We need the middle drum of a three-drum counter, showing hundreds from 0 to 10 through a window. Its lower face is z 0. It turns on a tube, Ø14.75 at z 0 and Ø14.60 at z 7.5, between a drum below and one whose underside is at z 7.7.

Two nylon pinions stand on an axle 11.97 from the drum's axis: eight teeth, module 0.63, profile shift +0.2, tip radius 3.15. The upper one starts at z 6.2. Each quarter turn of it must advance this drum one place, 24°. The lower one has four short teeth up to z 1.05 and, between them, four long ones up to z 2.55; its Ø3.2 hub goes on up to z 6.15. Both pinions can float up 0.3. Once a turn this drum gives the lower pinion a quarter turn, and otherwise keeps it from turning. Loads are a few newtons. 50,000 a year, with figures printed on afterwards.

The centre distance and the pinion's eight teeth fix thirty teeth here: 2 × 11.97 / 0.63 - 8. Two teeth make 24°, so there are fifteen places, enough for 0 to 10 without a full turn. I mould it in acetal, which runs well against nylon.

The drum stacks three jobs. At the top, from z 6.0 to 7.3, are the thirty driven teeth. In the middle is the display band, Ø20.4, with a shallow tick for each place. Its radius stays 0.17 short of the lower pinion's hub.

At the foot is a locking rim of R9.7, from z 1.5 to 3.0. Long pinion teeth ride on it, while short ones pass beneath. A 12° gap in the rim, with a carry tooth on each side, lets the pinion make its quarter turn. The carry teeth end flush with the rim, because a taller one could butt on a long tooth's tip. A plain Ø16.7 sleeve runs the full height and takes the thrust, keeping the teeth off the neighbours.

CAD program (CadQuery, mm):

```python
"""Hundreds ring."""

from math import acos, cos, pi, radians, sin, tan
import cadquery as cq

DRAFT = 0.6
SLOPE = tan(radians(DRAFT))
FIT = 0.1
WINDOW_Z = 41.5
WINDOW_H = 23
MODULE = 0.63
RING_TEETH = 30
SHIFT = 0.2
BACKLASH = 0.05
PLACES = RING_TEETH // 2
RING_TIP_R = 9.9
LOCK_R = 9.7
RING_R, UNITS_H, THOUSANDS_H, WEB_T, TICK_L = 10.2, 11.6, 7, 2.6, 1.5
LEVEL, STAGE, END_PLAY = 1.5, 7.5, 0.2  # a row of teeth, ring to ring
FLOOR_Z = 29
JOURNAL_R = 7.45
HUNDREDS_Z = FLOOR_Z + THOUSANDS_H
UNITS_Z = HUNDREDS_Z + STAGE
TUBE_TOP = UNITS_Z + UNITS_H - WEB_T


def teeth(count, shift, tip_r, angles, z, height):
    """Root cylinder of an involute gear with a tooth at each of the angles."""
    pitch_r, pressure = MODULE * count / 2, radians(20)
    base_r, root_r = pitch_r * cos(pressure), pitch_r + (shift - 1.3) * MODULE

    def flank(r):
        roll = acos(min(base_r / r, 1))
        half = (pi / 2 + 2 * shift * tan(pressure) - BACKLASH / MODULE) / count + tan(pressure) - pressure - tan(roll) + roll
        return r * cos(half), r * sin(half)

    foot, base, middle, tip = (flank(r) for r in (root_r - 0.3, base_r, (base_r + tip_r) / 2, tip_r))
    plane = cq.Workplane("XY", origin=(0, 0, z))
    tooth = (
        plane.moveTo(*foot)
        .lineTo(*base)
        .threePointArc(middle, tip)
        .threePointArc((tip_r, 0), (tip[0], -tip[1]))
        .threePointArc((middle[0], -middle[1]), (base[0], -base[1]))
        .lineTo(foot[0], -foot[1])
        .close()
        .extrude(height)
    )
    gear = plane.circle(root_r).extrude(height)
    for angle in angles:
        gear = gear.union(tooth.rotate((0, 0, 0), (0, 0, 1), angle))
    return gear


def journal_r(z):
    return JOURNAL_R - (z - FLOOR_Z) * SLOPE


z = HUNDREDS_Z
height = STAGE
places = PLACES

half_pitch, foot, top = 180 // RING_TEETH, 2 * LEVEL, height - LEVEL
tick_z = min(top, WINDOW_Z + WINDOW_H / 2 - z - 0.5) - TICK_L

ring = (
    cq.Workplane("XZ")
    .polyline([(0, foot), (RING_R, foot), (RING_R - 0.1, top), (0, top)])
    .close()
    .revolve(360, (0, 0, 0), (0, 1, 0))
)

lock_plane = cq.Workplane("XY", origin=(0, 0, LEVEL))
notch_y = RING_R * tan(radians(half_pitch))
notch = lock_plane.polyline([(0, 0), (RING_R, -notch_y), (RING_R, notch_y)]).close().extrude(LEVEL)
ring = ring.union(lock_plane.circle(LOCK_R).extrude(LEVEL).cut(notch))

# The carry teeth end flush with the rim, and so pass under the long tooth that rides on it
ring = ring.union(teeth(RING_TEETH, -SHIFT, LOCK_R, (-half_pitch, half_pitch), END_PLAY, foot - END_PLAY))

ring = ring.union(
    teeth(RING_TEETH, -SHIFT, RING_TIP_R, range(half_pitch, 360, 2 * half_pitch), top, LEVEL - END_PLAY)
)
ring = ring.union(cq.Workplane("XY").circle(JOURNAL_R + 0.9).extrude(height))  # thrust faces

ticks = (
    cq.Workplane("XY", origin=(0, 0, tick_z))
    .polarArray(RING_R, 180 / places - 90, 360, places)
    .rect(0.55, 0.5)
    .extrude(top - tick_z)
)
ring = ring.cut(ticks)

bore_h = min(height, TUBE_TOP - z)
bore = cq.Solid.makeCone(journal_r(z) + FIT, journal_r(z + bore_h) + FIT, bore_h)
result = ring.cut(cq.Workplane(obj=bore))
```
